- A hollow drive shaft inside a robot's forearm, from a spur wheel at the elbow to a reducer at the wrist.
- Positions from its rear end, in mm:
  - wheel hub, bore 54.97, pressed on, from 0 to 22, with an 8 mm keyway;
  - ball bearing 55 × 90 × 18, from 51 to 69;
  - lip seals for 55 mm, at 72 to 81 and at 752 to 760;
  - reducer's socket, bore 55.04, in which the shaft slides, from 780 to 810, with an 8 mm keyway in line with the wheel's. Leave 1.5 mm at its floor for heat and tolerances.
- Another shaft, 37 mm across, turns inside it; the forearm leaves a 65 mm hole round it.
- Torque 40 N m at peak; 3,150 rpm.
- Grease at both ends, none between the seals.
- 1,500 a year.

At 40 N m strength isn't the question; room, whirling and the seals are. The shaft is a drawn C45 tube, 56 mm outside and 42 mm inside, which leaves 2.5 mm round the inner shaft. Between bearing and reducer, about 735 mm apart, such a tube whirls near 15,800 rpm, five times its top speed.

The length is 808.5 mm, which leaves the 1.5 mm in the socket. Only the ends are turned and ground to 55.02 mm, tight in wheel and bearing and free by 0.02 mm in the socket: 84 mm at the rear for wheel, bearing and seal, and 64 mm at the front for seal and reducer. The middle keeps the tube's skin.

The seals rub at π × 0.055 × 3,150 / 60 = 9 m/s, so their lands are induction-hardened and plunge-ground.

Both keyseats are 8 mm wide, 20 mm long and 4 mm deep, and lie in one line. Under them 2.5 mm of wall remains.

The part in CadQuery (millimetres):

```python
"""J4 shaft. Its seals rub at 9 m/s: they are of FKM, and their lands are hardened and plunge-ground.

It lies along z, with its rear end at z = 206 and its front end at z = 1014.5.
"""

import cadquery as cq

CHAMFER = 0.5
PRESS = 0.02
KEY_8 = (8, 7, 20, 4, 3.3)

MEDIUM_LENGTH = 74
J4_FACE = 1060
FLOAT, J4_SOCKET = 1.5, 30
J4_SHAFT = dict(d=55, stock=56, bore=42, ends=(84, 64), back=206, front=J4_FACE - MEDIUM_LENGTH + J4_SOCKET - FLOAT)


def keyseat(key, d, z):
    """A keyseat on the +x side of a shaft."""
    width, _, length, depth, _ = key
    return (
        cq.Workplane("YZ", origin=(d / 2 - depth, 0, z))
        .slot2D(length, width, 90)
        .extrude(depth + 1)
    )


J4_KEYS = (J4_SHAFT["back"] + 12, J4_SHAFT["front"] - J4_SOCKET / 2)

back, front = J4_SHAFT["ends"]
bottom, top = J4_SHAFT["back"], J4_SHAFT["front"]
land = (J4_SHAFT["d"] + PRESS) / 2
stock = J4_SHAFT["stock"] / 2
bore = J4_SHAFT["bore"] / 2
step = stock - land

result = (
    cq.Workplane("XZ")
    .polyline([
        (bore + CHAMFER, bottom),
        (land - CHAMFER, bottom),
        (land, bottom + CHAMFER),
        (land, bottom + back),
        (stock, bottom + back + step),
        (stock, top - front - step),
        (land, top - front),
        (land, top - CHAMFER),
        (land - CHAMFER, top),
        (bore + CHAMFER, top),
        (bore, top - CHAMFER),
        (bore, bottom + CHAMFER),
    ])
    .close()
    .revolve(360, (0, 0), (0, 1))
)
for z in J4_KEYS:
    result = result.cut(keyseat(KEY_8, J4_SHAFT["d"], z))
```
